A teaching rover's body is an open tray, and this part closes its front, carries the front lamp and holds down the deck's front edge. Datum: the rover's middle on the ground, x to the rear, z up, in mm.

- The tray's side walls are 150 apart inside. Their front edges run from (x −149, z 76) by (−151.5, 59) to (−122, 24).
- The tray's floor has its top at z 22 and begins at x −122. It bends into the walls with a 2 mm inside radius. M3 screws come up through it at (−113, ±20).
- The deck's underside is at z 82. M3 screws come down through it at (−132, ±58), and pull up with at most 40 N together.
- The lamp has six LEDs in a row 59 long and 3 high. They shine forward through a 70 × 6 lens, and their housing needs a flat 74 × 12 behind it.
- 150 a year, for dry rooms.

One strip of 1.5 mm aluminium 5052-H32 can follow the walls' edges from floor to deck. It is laser cut, folded with three bends and powder coated.

It is 149.4 wide, which leaves 0.3 a side between the walls. The chin and the lip on the floor narrow to 145, because the floor's bends would foul a full-width strip.

The upper face leans 8° and is flat between its bends, so lens and housing can be glued to it. A 64 × 3 slot lets the light through.

The top is cut away in the middle and leaves a tab at each side for the deck's posts. A post pulls with 20 N, 6 mm behind the cut's front edge: 120 / (21.7 × 1.5² / 6) = 15 MPa, far below yield.

Sheet of 1.5 mm is too thin for M3 threads. The four fixing holes are therefore 4.2, for pressed-in nuts in the lip and pressed-in posts in the tabs.

CAD program (OpenSCAD, mm):

```openscad
// Bumper.

$fn = 96;
eps = 0.01;

SIDES = [-1, 1];

THIN = 1.5;
SHEET = 2;
CLINCH_HOLE = 4.2;  // self-clinching M3 nuts and standoffs
BELLY = 20;
FLOOR_TOP = BELLY + SHEET;
WALL_OUT = 77;
WALL_IN = WALL_OUT - SHEET;
BETWEEN = WALL_IN - 0.3;  // half the width of what lies between the walls
LIP_HALF = WALL_IN - SHEET - 0.5;  // and of what lies on the floor, clear of its bends
FLOOR_FRONT = -122;
DECK_FRONT = -141;
NOSE_TOP = 77.5;
NOSE_BROW = -149;
NOSE_TIP = [-151.5, 59];
BUMPER_POST = [-132, 58];
BUMPER_SCREW = [-113, 20];
SLOT_HALF = 53;
SLOT_DEEP = 4;
LAMP_SLOT = [64, 3];
BROW = [NOSE_BROW, NOSE_TOP] - NOSE_TIP;

back = BUMPER_POST[0] + 6;
lip = BUMPER_SCREW[0] + 6;
chin = [FLOOR_FRONT + THIN, FLOOR_TOP];
slope = atan2(NOSE_TIP[1] - chin[1], chin[0] - NOSE_TIP[0]);

// The outer face of the bent sheet, closed behind the lip.
module outline() {
    end = lip + 10;
    polygon([[end, NOSE_TOP], [NOSE_BROW, NOSE_TOP], NOSE_TIP, chin, [end, FLOOR_TOP]]);
}

// The section of the bent sheet, with x forward and y up.
module folded(t) {
    difference() {
        offset(r = 2 * t) offset(delta = -2 * t) outline();
        offset(r = t) offset(delta = -2 * t) outline();
        translate([back, NOSE_TIP[1]]) square(50);
        translate([lip, FLOOR_TOP - 1]) square(80);
    }
}

// Holes through a level sheet whose lower face is at z.
module circles(point, z) {
    for (side = SIDES)
        translate([point[0], side * point[1], z - eps])
            cylinder(d = CLINCH_HOLE, h = THIN + 2 * eps);
}

module deck_slot() {
    r = 2;
    translate([back, 0, NOSE_TOP - THIN - eps])
        linear_extrude(THIN + 2 * eps)
            offset(r = r)
                square([2 * (back - DECK_FRONT - SLOT_DEEP + 1 - r), 2 * (SLOT_HALF - r)], center = true);
}

module lamp_slot() {
    translate([NOSE_BROW - BROW[0] / 2, 0, NOSE_TOP - BROW[1] / 2])  // the bumper's face
        rotate([0, atan2(-BROW[1], BROW[0]), 0])
            hull()
                for (side = SIDES)
                    translate([0, side * (LAMP_SLOT[0] - LAMP_SLOT[1]) / 2, -THIN - eps])
                        cylinder(d = LAMP_SLOT[1], h = THIN + 2 * eps);
}

difference() {
    rotate([90, 0, 0])
        linear_extrude(2 * BETWEEN, center = true)
            folded(THIN);
    for (side = SIDES)
        translate([chin[0], side * (LIP_HALF + 2), FLOOR_TOP])
            rotate([0, slope, 0])
                translate([14, 0, 0])
                    cube([40, 4, 40], center = true);
    deck_slot();
    circles(BUMPER_POST, NOSE_TOP - THIN);
    circles(BUMPER_SCREW, FLOOR_TOP);
    lamp_slot();  // the lamp shines through it
}
```
